- The leg of a walking robot pivots in this piece, which also caps the upper end of the servo that lifts it.
- Datum: the servo's shaft axis. "Up" is along the case. Depth is from the rearward-facing seat for the servo's flange and a 1.5 mm plate under it.
- Servo: case ends 30 mm up; two M3 flange screws 34 mm up, 5 mm either side; flange ends 37 mm up, the plate under it 37.3 mm up.
- Strut: 4 mm rod, 14 mm inward, 3.75 mm ahead of the seat, its top end 38.5 mm up. It enters from below and carries up to 70 N of compression.
- Leg pin: 3.94 mm steel, 42 mm up and 5 mm inward, running front to rear. It has 27 mm between head and clip, including two 0.8 mm washers and 0.4 mm of play.
- The leg hangs 24.5 mm behind the seat and loads the pin with about 43 N across.
- Dry, no lubrication. Three a year.

The pin decides most of this piece. Its 27 mm grip, less two washers and the play, leaves a bearing 25 mm long. I use all of it, because the leg hangs behind the block and tries to tilt the pin. Acetal runs dry on steel, so the 4.00 mm bore is reamed straight into it and needs no bush.

The block is milled with a step. The front part is 7.5 mm thick and takes the servo's two flange screws. Behind the seat only a boss continues. It starts 37.6 mm above the shaft, 0.6 mm clear of the flange and 0.3 mm clear of the plate, and leaves 2.4 mm of wall under the pin and 3 mm over it.

The strut enters from below. A set screw holds it from the side, but 70 N of compression shouldn't rest on friction. An M3 screw from the top is therefore run down onto the strut's end. The seat, its threads and the pin bore are cut in one set-up, so the pin stands square to the servo.

The model, in FreeCAD:

```python
"""Right hip block. Caps the lift servo and the strut, and is the lift pin's bearing. Drawn in (v, u, a): v runs outward and u up from the servo's shaft axis, a to the rear, with the seat at a = 1.5."""

import FreeCAD as App
import Part
from FreeCAD import Vector
from math import radians, tan

PITCHES = {2: 0.4, 2.5: 0.45, 3: 0.5}
STANDARD = {"length": 40, "nose": 10, "flange_under": 17.5, "hole_pitch": 48, "hole_rows": (-5, 5)}  # standard servo face: holes 48 x 10
SERVO_GAP = 0.3
ROD_HOLE = 4.1
LEAD_IN = 0.3
HUB_A = 20.5
TIE_T = 1.5
SEAT_A = HUB_A - STANDARD["flange_under"] - TIE_T
STRUT_V, STRUT_A, STRUT_U, STRUT_L = -14, -2.25, -18.5, 57
JACK_L = 8  # a jack screw is run in until it touches the strut's top end
HIP_A, HIP_V, HIP_TOP, HIP_STEP, HIP_R, HIP_BEVEL, HIP_SET_U = (-6, 19), (-22, 13), 47, (-12, 37.6), 8, (4.5, 7.5), 35.5
PIVOT_V, PIVOT_U, PIVOT_BORE = -5, 42, 4


def flange_holes(servo):
    middle = servo["length"] / 2 - servo["nose"]
    return [(x, middle + end * servo["hole_pitch"] / 2) for end in (-1, 1) for x in servo["hole_rows"]]


def bore_cutters(bores):
    """The room of each hole, with the drill's point and, on rod and pin seats, a lead-in."""
    cutters = []
    for at, along, d, depth, kind in bores:
        at, along = Vector(*at), Vector(*along)
        r = d / 2
        core, end = r, depth
        pieces = []
        if kind in ("seat", "ream"):
            pieces.append(Part.makeCone(r + LEAD_IN, r, LEAD_IN, at, along))
        if kind == "tap":
            core, end = r - PITCHES[d] / 2, depth + 1.5
            pieces.append(Part.makeCylinder(core, end - depth, at + along * depth, along))
        pieces.append(Part.makeCone(core, 0, core / tan(radians(59)), at + along * end, along))
        cutters.append(Part.makeCylinder(r, depth, at, along).multiFuse(pieces))
    return cutters


HIP_UNDER_U = STANDARD["length"] - STANDARD["nose"] + SERVO_GAP
HIP_BORES = [((v, u, SEAT_A), (0, 0, -1), 3, SEAT_A - HIP_A[0], "tap") for v, u in flange_holes(STANDARD)[2:]] + [
    ((PIVOT_V, PIVOT_U, HIP_A[1]), (0, 0, -1), PIVOT_BORE, HIP_A[1] - HIP_A[0], "ream"),
    ((STRUT_V, HIP_UNDER_U, STRUT_A), (0, 1, 0), ROD_HOLE, STRUT_U + STRUT_L + 0.5 - HIP_UNDER_U, "seat"),
    ((STRUT_V, HIP_TOP, STRUT_A), (0, -1, 0), 3, JACK_L, "tap"),
    ((HIP_V[0], HIP_SET_U, STRUT_A), (1, 0, 0), 3, STRUT_V - HIP_V[0] - 0.8, "tap")]

outer_top = (HIP_V[1], HIP_TOP)
side = [(HIP_V[0], HIP_UNDER_U), (HIP_V[1], HIP_UNDER_U), outer_top, (HIP_V[0] + HIP_BEVEL[0], HIP_TOP), (HIP_V[0], HIP_TOP - HIP_BEVEL[1])]
outline = Part.makePolygon([Vector(v, u, HIP_A[0]) for v, u in side + side[:1]])
plate = Part.Face(outline).extrude(Vector(0, 0, SEAT_A - HIP_A[0]))
boss = Part.makeBox(HIP_V[1] - HIP_STEP[0], HIP_TOP - HIP_STEP[1], HIP_A[1] - SEAT_A, Vector(*HIP_STEP, SEAT_A))
part = plate.fuse(boss).removeSplitter()

corner = [e for e in part.Edges if abs(e.CenterOfMass.x - outer_top[0]) < 1e-3 and abs(e.CenterOfMass.y - outer_top[1]) < 1e-3]
part = part.makeFillet(HIP_R, corner)

for cutter in bore_cutters(HIP_BORES):
    part = part.cut(cutter)

result = part.removeSplitter()
Part.show(result)
```
